- Joins the rolling carriage of a plotter: wheels below, a forward-reaching arm and a motor above.
- Datum: the beam's axis, at the arm's centreline; x along the beam, y to the rear.
- Four wheels below, with axles at x = ±35, y = ±30.35. Rear axles are M5. Front axles sit in eccentric spacers with 7.12 mm round bosses, 2.5 mm long, which must turn for adjustment.
- Arm on top, 20 mm wide, along y, with M4 screws at y = ±24.
- NEMA 17 motor on 22 mm spacers, centred at y = 50, with M3 screws on a 31 mm square. Its pulley, 16 mm across, reaches 1.1 mm below the plate's top.
- The head runs back to y = -32 within 25 mm of the centreline, where it must stop. Elsewhere stay behind y = -43.
- Two 9 mm leads are tied behind the motor at x = ±8.
- Load: 380 N vertically at each front axle.
- 2,000 a year.

Everything here sits directly above or below one level, so a flat, laser-cut plate of 5 mm 6061-T6 does the job without bends or joints. It is 88 mm wide, with a 42 mm tongue under the motor that runs on to y = 82 for two cable-tie slots.

Between a front axle and the arm's edge lie 25 mm. There 380 N x 25 mm on a strip 32 mm wide and 5 mm thick gives about 70 MPa, well below the alloy's yield.

The holes that guide motion are reamed: 5.1 mm for the rear axles, and 7.2 mm for the eccentric bosses, which turn with 0.08 mm of play. The arm's two M4 threads are cut in the plate. An 18 mm hole clears the pulley.

A bay 50 mm wide and 10 mm deep in the front edge lets the head come back to y = -32 and stops it there.

CAD program (CadQuery, mm):

```python
"""Carriage plate."""

import cadquery as cq


def grid(xs, ys):
    return [(x, y) for y in ys for x in xs]


def both(size, middle=0):
    return middle - size, middle + size


def shifted(points, dx=0, dy=0):
    return [(x + dx, y + dy) for x, y in points]


CELL = 20
MOUTH = 4.6
CLEAR = {3: 3.4, 4: 4.5, 5: 5.5}  # ISO 273 clearance holes
PLATE = 5
PLATE_R = 2
WHEEL_D = 24
WHEEL_RIM = 6
PRELOAD = 0.05
AXLE_BORE = 5.1
WHEEL_SINK = MOUTH - WHEEL_RIM / 2 + PRELOAD  # rim under the profile's face
WHEEL_RISE = WHEEL_D / 2 - WHEEL_SINK  # axle over that face
ECC_SEAT = 7.2
MOTOR_W = 42
MOTOR_PITCH = 31
MOTOR_HOLES = grid(both(MOTOR_PITCH / 2), both(MOTOR_PITCH / 2))
PULLEY_FLANGE = 16
CARRIAGE_W, CARRIAGE_FRONT, CARRIAGE_BACK = 88, -42, 48
BAY_W, BAY_BACK = 50, -32  # room for the head
WHEELBASE = 70
Y_MOTOR = 50
REAR_AXLES = grid(both(WHEELBASE / 2), [CELL + WHEEL_RISE])
FRONT_SEATS = grid(both(WHEELBASE / 2), [-CELL - WHEEL_RISE])
TONGUE_BACK = 82
ARM_SCREWS = grid([0], both(24))
TIE_WEB, TIE_SLOT, TIE_AT = 5, 5, 8


def strip(width, low, high):
    return cq.Workplane("XY", origin=(0, (low + high) / 2, 0)).rect(width, high - low).extrude(PLATE)


tie_slots = (
    cq.Workplane("XY")
    .pushPoints(grid(both(TIE_AT), [TONGUE_BACK - TIE_WEB - TIE_SLOT / 2]))
    .rect(TIE_SLOT, TIE_SLOT)
    .extrude(PLATE)
    .edges("|Z")
    .fillet(1)
)

result = (
    strip(CARRIAGE_W, CARRIAGE_FRONT, CARRIAGE_BACK)
    .union(strip(MOTOR_W, 0, TONGUE_BACK))
    .cut(strip(BAY_W, CARRIAGE_FRONT, BAY_BACK))
    .edges("|Z")
    .fillet(PLATE_R)
    .cut(tie_slots)
    .faces(">Z")
    .workplane(origin=(0, 0, 0))
    .pushPoints(REAR_AXLES)
    .hole(AXLE_BORE)
    .pushPoints(FRONT_SEATS)
    .hole(ECC_SEAT)
    .pushPoints(ARM_SCREWS)
    .hole(4)
    .pushPoints(shifted(MOTOR_HOLES, dy=Y_MOTOR))
    .hole(CLEAR[3])
    .pushPoints([(0, Y_MOTOR)])
    .hole(PULLEY_FLANGE + 2)
)
```
